- A wheel in a servo's reduction gear that passes torque to the pinion it sits on.
- Datum: the shoulder of that pinion, z up; mm. The pinion's knurled spigot is 3.52 across and 1.3 long.
- Driven by a pinion of 15 teeth, module 0.3, 20°, shifted +0.5, on an axis 7.2 away; its teeth span z = -0.4 to 2.25.
- Other gears turn below, up to z = -0.4.
- Above are a fixed boss, 3.0 across, at z = 1.45, and a bearing at z = 1.55. The gear floats 0.15 upward.
- A 6.6 shaft stands 8.6 away, on the side opposite the driving pinion.
- Torque 0.12 N m at stall, both ways; about 600 rpm; greased.
- Centres may be out by 0.055. The driving pinion's teeth are thinned by 0.015, and the running bores of the two gears let their centres part by at least 0.014.
- 20,000 a year.

The 7.2 mm centres and the 15-tooth pinion give 33 teeth, shifted in by 0.5 to match. The wheel is then 10.2 mm across its tips and clears the neighbouring shaft by 0.2 mm.

Stall puts 0.12 N m / 4.95 mm = 24 N on the teeth. A width of 1.2 mm gives 24 / (1.2 x 0.3) = 67 MPa before the tooth's form factor of roughly three. 42CrMo4 at 30 HRC carries that as sold, so the wheel is turned and hobbed without later hardening, which could distort so thin a disc.

The width is also 0.1 mm less than the spigot's length. The spigot's end therefore meets the boss above, and the wheel never rubs.

The bore is 3.5 mm, 0.02 mm tight on the knurl, with a chamfer on the side where the spigot enters. Each tooth is thinned by 0.015 mm to allow for centres that stand too close. With the driving pinion's 0.015 mm, that makes up for 0.03 / (2 x tan 20°) = 0.041 mm, and the play of the bores for the other 0.014 mm. The roots are rounded.

The part in build123d (millimetres):

```python
"""Third wheel."""

from functools import cache
from math import acos, cos, hypot, pi, radians, sin, tan
from build123d import *

STAGE_3 = (0.3, 15, 33)
SHIFT = 0.5  # pinions are shifted out, wheels in
BACKLASH_3 = 0.015
ROOT_FILLET = 0.25  # of the module


def tip_d(module, teeth, shift):
    return module * (teeth + 2 + 2 * shift)


WHEEL_3_B = 1.2
WHEEL_BORE = 3.5
GEAR_CHAMFER = 0.15
ON_FLOOR = (Align.CENTER, Align.CENTER, Align.MIN)


def polar(radius, angle):
    return radius * cos(angle), radius * sin(angle)


@cache
def gear_outline(module, teeth, shift, backlash, outside=None):
    """Involute teeth of 20 degrees with rounded roots, the first on +X."""
    pressure = radians(20)
    pitch_r = module * teeth / 2
    base_r, root_r = pitch_r * cos(pressure), pitch_r + module * (shift - 1.25)
    tip_r, foot_r = (outside or tip_d(module, teeth, shift)) / 2, max(base_r, root_r)
    thickness = module * (pi / 2 + 2 * shift * tan(pressure)) - backlash

    def half(r):
        roll = acos(min(1, base_r / r))
        return thickness / (2 * pitch_r) + tan(pressure) - pressure - tan(roll) + roll

    flank = [foot_r + (tip_r - foot_r) * t for t in (0, 0.1, 0.3, 0.6, 1)]
    with BuildSketch() as tooth:
        with BuildLine():
            for side in (-1, 1):
                for first in (0, 2):
                    ThreePointArc(*[polar(r, side * half(r)) for r in flank[first:first + 3]])
            ThreePointArc(*[polar(tip_r, side * half(tip_r)) for side in (-1, 0, 1)])
            Polyline(*[polar(r, side * half(foot_r)) for r, side in ((foot_r, -1), (0.9 * root_r, -1), (0.9 * root_r, 1), (foot_r, 1))])
        make_face()
    with BuildSketch() as outline:
        Circle(root_r)
        with PolarLocations(0, teeth):
            add(tooth.sketch)
        fillet([v for v in outline.vertices() if hypot(v.X, v.Y) < root_r + 0.001], ROOT_FILLET * module)
    return outline.sketch


def wheel_outline(stage, backlash, outside=None):
    return gear_outline(stage[0], stage[2], -SHIFT, backlash, outside)


with BuildPart() as wheel:
    extrude(wheel_outline(STAGE_3, BACKLASH_3), WHEEL_3_B, dir=(0, 0, 1))
    Cylinder(WHEEL_BORE / 2, WHEEL_3_B, align=ON_FLOOR, mode=Mode.SUBTRACT)
    Cone(WHEEL_BORE / 2 + GEAR_CHAMFER, WHEEL_BORE / 2, GEAR_CHAMFER, align=ON_FLOOR, mode=Mode.SUBTRACT)

result = wheel.part
```
